- Job: joins a 500 kcmil stranded copper cable permanently to a flat busbar pad.
- Cable end: conductor 20.7 mm across. Crimping die 87 closes on a round barrel 27 mm outside; four crimps, 12 mm of straight barrel each.
- Pad end, measured from the contact face and the inner bolt's axis: the second 12.7 mm bolt is 44.45 mm further from the cable, on the same centre line. Pad holes are 14.3 mm. Washers 34.9 mm across must lie flat.
- The bar may continue under the barrel, which wears a 1 mm sleeve that must not be cut.
- An inspector must see that the conductor is fully in.
- Current: 380 A continuous; 30 kA for one second, from 90 °C to at most 250 °C.
- Proof pull: 3,560 N along the cable, without parting.
- Some condensation; contact faces must not tarnish.
- Room: 185 x 45 mm.
- 50,000 a year.

Copper can carry 143 A/mm² in the one-second fault, so 30 kA needs 30,000 / 143 = 210 mm² from cable to pad. I use one annealed copper tube with an end pressed flat and no joint. A 27 mm outside and a 21.2 mm bore give 220 mm².

The flattened tongue comes out 5.8 mm thick and 39.1 mm wide. Its 77.5 mm length keeps the inner washer off the ramp. The barrel sits 1.2 mm above the contact face, to clear the bar with its sleeve on.

The straight ramp closes the bore to a wedge that stops the conductor. A 13 mm wide sight hole at its top shows the strand ends, takes no crimp length and leaves 182 mm² in a short neck, whose heating is to be tested. The barrel is 54.1 mm long, with a 1 mm bevel to gather the strands.

The bolt holes and the sight hole are pierced. Tumbling rounds the edges to spare the sleeve, and tin stops tarnish. Under the proof pull the offset tongue bends, but it does not part.

The model, in build123d:

```python
"""Lug: x runs from the tongue's tip to the mouth, z up from the contact face; the inner bolt's axis is at x = 58.15."""

import math
from build123d import *

LENGTH = 164
TUBE_D = 27  # for crimping die 87
WALL = 2.9
BORE_D = TUBE_D - 2 * WALL  # takes a 500 kcmil class B conductor, 20.7 across
MOUTH_D = BORE_D + 2  # a 45 degree bevel gathers the strands
STEP = 1.2  # the barrel clears the busbar, for crimp flash and a sleeve
AXIS_Z = STEP + TUBE_D / 2
HEIGHT = STEP + TUBE_D
EDGE_R = 0.5  # cut edges, as tumbled
TONGUE_L = 77.5  # seats 1/2 in wide washers, 1-3/8 in across
TONGUE_T = 2 * WALL
TONGUE_W = math.pi * BORE_D / 2 + 2 * WALL  # the same section of copper as the tube
SEAM = 0.05  # the two walls touch, and their joint is drawn as a slit
RAMP_L = 1.2 * TUBE_D
RAMP_ANGLE = math.atan2(HEIGHT - TONGUE_T, RAMP_L)
BARREL_X = TONGUE_L + RAMP_L
BLEND = 1  # to each side of the ramp's foot
FLAT_END = 2  # degrees of the barrel in which each flat side of the ramp ends, in place of a point
HOLE_D = 14.3
HOLE_PITCH = 44.45
HOLE_END = 13.7
HOLE_XS = (HOLE_END, HOLE_END + HOLE_PITCH)
RIM_D, RIM_DEPTH = 18.5, 0.3
WINDOW_W, WINDOW_H = 13, 7
WINDOW_R = 1  # at the ends of the sill
SILL_DOWN = 9  # along the ramp from the barrel's crown
SILL_X = BARREL_X - SILL_DOWN * math.cos(RAMP_ANGLE)
SILL_Z = HEIGHT - SILL_DOWN * math.sin(RAMP_ANGLE)
WINDOW_PLACE = Location((SILL_X, 0, SILL_Z), (0, -math.degrees(RAMP_ANGLE), 0))
WINDOW_DEPTH = 2 * WALL


def flat_section(x, inset, share=0):
    """The tongue's outline at x, opened by that share of the way to the barrel's."""
    width, height = TONGUE_W + share * (TUBE_D - TONGUE_W), TONGUE_T + share * (TUBE_D - TONGUE_T)
    with BuildSketch(Plane.YZ.offset(x)) as outline, Locations((0, share * STEP + height / 2)):
        SlotOverall(width - 2 * inset, max(height - 2 * inset, SEAM))
    return outline.sketch.face()


def round_section(inset):
    """The barrel's outline, with one arc for each fold and each flat side of the tongue."""
    spans = [(-FLAT_END / 2, FLAT_END), (FLAT_END / 2, 180 - FLAT_END)]
    arcs = [CenterArc((0, AXIS_Z), TUBE_D / 2 - inset, side + start, size) for side in (90, 270) for start, size in spans]
    return Plane.YZ.offset(BARREL_X) * Face(Wire(arcs))


def flattened_end(inset):
    """Tongue and ramp as one solid: their outside, or, one wall further in, their hollow."""
    foot = [flat_section(TONGUE_L + (2 * t - 1) * BLEND, inset, t * t * BLEND / RAMP_L) for t in (0, 0.5, 1)]
    barrel = round_section(inset)
    with BuildPart() as end:
        extrude(foot[0], TONGUE_L - BLEND, dir=(-1, 0, 0))
        loft(foot)
        loft([foot[-1], barrel], ruled=True)
    return end.part


def window():
    """The sight hole's outline, about the middle of its sill."""
    with BuildSketch() as outline:
        Ellipse(WINDOW_H, WINDOW_W / 2)
        split(bisect_by=Plane.YZ)
        fillet(vertices().group_by(Axis.X)[0], WINDOW_R)
    return outline.sketch


outside, hollow, sight_hole = flattened_end(0), flattened_end(WALL), window()
with BuildPart() as lug:
    # Tongue, ramp and barrel
    add(outside)
    with BuildSketch(Plane.YZ.offset(BARREL_X)), Locations((0, AXIS_Z)):
        Circle(TUBE_D / 2)
    extrude(amount=LENGTH - BARREL_X)
    tip, *_, mouth = edges().group_by(Axis.X)
    fillet(tip + mouth, EDGE_R)
    # The bore closes to a wedge that stops the cable
    add(hollow, mode=Mode.SUBTRACT)
    with Locations(Plane.YZ.offset(LENGTH)), Locations((0, AXIS_Z)):
        CounterSinkHole(BORE_D / 2, MOUTH_D / 2, LENGTH - BARREL_X, counter_sink_angle=90)
    # Bolt holes
    with Locations(*[(x, 0, TONGUE_T - RIM_DEPTH / 2) for x in HOLE_XS]):
        Cone(HOLE_D / 2, RIM_D / 2, RIM_DEPTH, mode=Mode.SUBTRACT)
        Hole(HOLE_D / 2)
    # Sight hole
    with BuildSketch(Plane(WINDOW_PLACE)):
        add(sight_hole)
    extrude(amount=WINDOW_DEPTH, both=True, mode=Mode.SUBTRACT)
    outer_rim = Wire.combine(edges(Select.NEW), tol=1e-3).sort_by(Axis.Z)[-1]
    fillet(outer_rim.edges(), EDGE_R)

result = lug.part
```
